A lead screw is held by a pair of ball bearings in an aluminium block, and this part keeps them in. The drive pulls the bearings out of the block with up to 210 N, and they must not shift at all.

Take the screw axis as datum. The outer rings are 17 mm across and stand 0.6 mm out of the block's face. The inner rings, 9.6 mm across, and the 10 mm screw turn and must not be touched. Two M3 threads lie 13 mm to either side of the axis, 7 mm deep.

Room: the deck is 11 mm below the axis. Syringe flanges fill circles of 15 mm radius, centred 26 mm to each side and 24 mm up. A moving carriage comes within 7.4 mm of the outer rings' face, screw heads included. Saline drips. 1,000 a year.

The clamp force has to exceed 210 N, or the rings lift. Two M3 screws at 0.2 N m give about 0.2 / (0.2 x 0.003) = 330 N each, some 650 N together.

The plate touches only the rings, since they stand proud, so it bends between the screws. With the rings' reaction spread evenly, the moment beside the bore is about 2,700 N mm. There the section is 6.5 mm wide in all. At 4 mm thick it sees 156 MPa, below the 235 MPa yield of S235; 3 mm would see 277 MPa. With 2.4 mm screw heads, 1 mm stays free to the carriage.

The outline is 36 x 21 mm, which clears the deck by 0.5 mm, with 3 mm corners that clear the flanges. The 14.5 mm bore bears on the outer rings alone. It is a flat laser-cut part, zinc-plated against saline.

The part in CadQuery (millimetres):

```python
"""Retainer."""

import cadquery as cq

SHOULDER_BORE = 14.5
RETAINER, RETAINER_T, RETAINER_SCREW_Y = (36, 21), 4, 13  # its screws, at 0.2 N m, clamp the outer rings with 650 N
CLEARANCE = {3: 3.4, 4: 4.5, 5: 5.5}


result = (
    cq.Workplane("XY")
    .box(*RETAINER, RETAINER_T, centered=(True, True, False))
    .edges("|Z")
    .fillet(3)
    .cut(cq.Workplane("XY").circle(SHOULDER_BORE / 2).extrude(RETAINER_T))
    .cut(
        cq.Workplane("XY")
        .rarray(2 * RETAINER_SCREW_Y, 1, 2, 1)
        .circle(CLEARANCE[3] / 2)
        .extrude(RETAINER_T)
    )
)
```
